Behind the calf of a child in a walking exoskeleton, this part joins the driven bar outside the leg to a freely hinged bar inside it, and backs the pad on which the calf rests.

- The bars' facing sides are 112 mm apart.
- Outer bar: 8 mm thick, with two M5 clearance holes, 10 mm above and below the cuff's middle.
- Inner bar: 4 mm thick, with three M4 threads: at the middle, and 10 mm above and below. The middle one holds a strap, screwed on from the far side.
- The calf is up to 80 mm wide, with a 6 mm pad on each side. No screw may stand proud under the pad.
- In a stumble the inner bar pulls fore and aft with about 100 N, which the cuff passes to the outer bar.
- With the knee bent to 100 degrees, it must stay clear of a similar support behind the thigh. That one is 36 mm high and reaches 66 mm behind the knee's axis, with its middle 107 mm above it. The cuff's middle is 113 mm below the axis.
- Sweat and wiping. Ten a year.

The load sets the thickness. 100 N across 112 mm is 11 N m at the outer bar's screws. With 4 mm sheet, 32 mm high and less two 5 mm holes, the section is 22 × 4² / 6 = 59 mm³, so about 190 MPa. 6061-T6 yields at about 240 and rolls cold to this radius. 3 mm would reach 340.

The strip is cut flat and rolled to a half circle of 54 mm mean radius with short straight ends for the bars. That leaves 104 mm between the walls, or 92 inside the pad. It is then drilled, so the holes don't distort in rolling, and painted.

The outer holes are tapped M5, so that bar's screws end flush with the inner face. The inner bar's two M4 screws are countersunk from inside. The middle hole is plain. The height stays at 32 mm, narrower than the pad, to keep the metal rims apart behind a bent knee.

CAD program (FreeCAD, mm):

```python
"""Calf cuff. x points backward from the bars' middle line, y outward from the middle of the body, and z up from the cuff's middle."""

import FreeCAD as App
import Part
from FreeCAD import Vector


def both(*values):
    return [v * s for v in values for s in (1, -1)]


HIP_Y = 185  # middle of the body to the hip motor's face
CLEAR = {4: 4.5}
SUNK_HEAD = 2.24  # countersink, in screw diameters
LUG_TOP = -24
RETAINER_T = 2.5
ARM_GAP = 0.5


class Stage:
    """The output side of a drive, as it follows from the housing's bottom."""

    def __init__(self, bottom, seat_step):
        self.retainer_face = bottom - RETAINER_T
        self.hub_face = self.retainer_face - ARM_GAP
        self.bar_seat = self.hub_face + seat_step


HIP_STAGE = Stage(bottom=-32, seat_step=0)  # crossed rollers
LEG_STAGE = Stage(bottom=-30, seat_step=1)  # four-point contact
BAR_PITCH = 10
THIGH_T = 12
TAB_T = 10
TAB_FLOOR = LUG_TOP + TAB_T
THIGH_BAR_Y = HIP_Y + HIP_STAGE.bar_seat  # inner face
KNEE_Y = THIGH_BAR_Y + THIGH_T - TAB_FLOOR
SHANK_BAR_Y = KNEE_Y + LEG_STAGE.bar_seat
CUFF_SCREWS = both(BAR_PITCH)
CUFF_H = 32
INNER_T = 4
INNER_THIGH_Y = 23
BUSH_FLANGE = (15, 1)
INNER_SHANK_Y = INNER_THIGH_Y + INNER_T + BUSH_FLANGE[1]
CUFF_MIDDLE, CUFF_FRONT = 4, -11
CUFF_T = 4


def strip_section(middle, radius, thick, z):
    """The U of the cuff, open to the front; radius is that of the strip's middle line."""
    outer, inner = radius + thick / 2, radius - thick / 2

    def point(x, y):
        return Vector(x, middle + y, z)

    a, b = point(CUFF_FRONT, -outer), point(CUFF_MIDDLE, -outer)
    c, d = point(CUFF_MIDDLE, outer), point(CUFF_FRONT, outer)
    e, f = point(CUFF_FRONT, inner), point(CUFF_MIDDLE, inner)
    g, h = point(CUFF_MIDDLE, -inner), point(CUFF_FRONT, -inner)
    curves = [
        Part.LineSegment(a, b),
        Part.Arc(b, point(CUFF_MIDDLE + outer, 0), c),
        Part.LineSegment(c, d),
        Part.LineSegment(d, e),
        Part.LineSegment(e, f),
        Part.Arc(f, point(CUFF_MIDDLE + inner, 0), g),
        Part.LineSegment(g, h),
        Part.LineSegment(h, a),
    ]
    return Part.Face(Part.Wire([curve.toShape() for curve in curves]))


def cuff(inner_y, outer_y, height, thick, corner=5):
    """Tapped for the outer bar and countersunk for the inner one, so that no screw stands proud under the pad; the strap's screw ends in a plain hole."""
    middle, radius = (inner_y + outer_y) / 2, (outer_y - inner_y - thick) / 2
    band = strip_section(middle, radius, thick, -height / 2).extrude(Vector(0, 0, height))
    tips = [e for e in band.Edges
            if abs(e.CenterOfMass.x - CUFF_FRONT) < 0.01 and abs(abs(e.CenterOfMass.z) - height / 2) < 0.01]
    band = band.makeFillet(corner, tips)

    def hole(y, z, diameter):
        return Part.makeCylinder(diameter / 2, thick + 2, Vector(0, y - 1, z), Vector(0, 1, 0))

    holes = [hole(inner_y, z, CLEAR[4]) for z in (0, *CUFF_SCREWS)]
    holes += [hole(outer_y - thick, z, 5) for z in CUFF_SCREWS]

    small, large = CLEAR[4] / 2, 4 * SUNK_HEAD / 2
    depth = large - small  # 90 degree countersink

    def countersink(z):
        """The cone, and the head's way in through the start of the bend."""
        cone = Part.makeCone(small, large, depth, Vector(0, inner_y + thick - depth, z), Vector(0, 1, 0))
        return cone.fuse(Part.makeCylinder(large, thick, Vector(0, inner_y + thick, z), Vector(0, 1, 0)))

    sunk = [countersink(z) for z in CUFF_SCREWS]

    for tool in holes + sunk:
        band = band.cut(tool)
    return band


result = cuff(INNER_SHANK_Y + INNER_T, SHANK_BAR_Y, CUFF_H, CUFF_T)
Part.show(result)
```
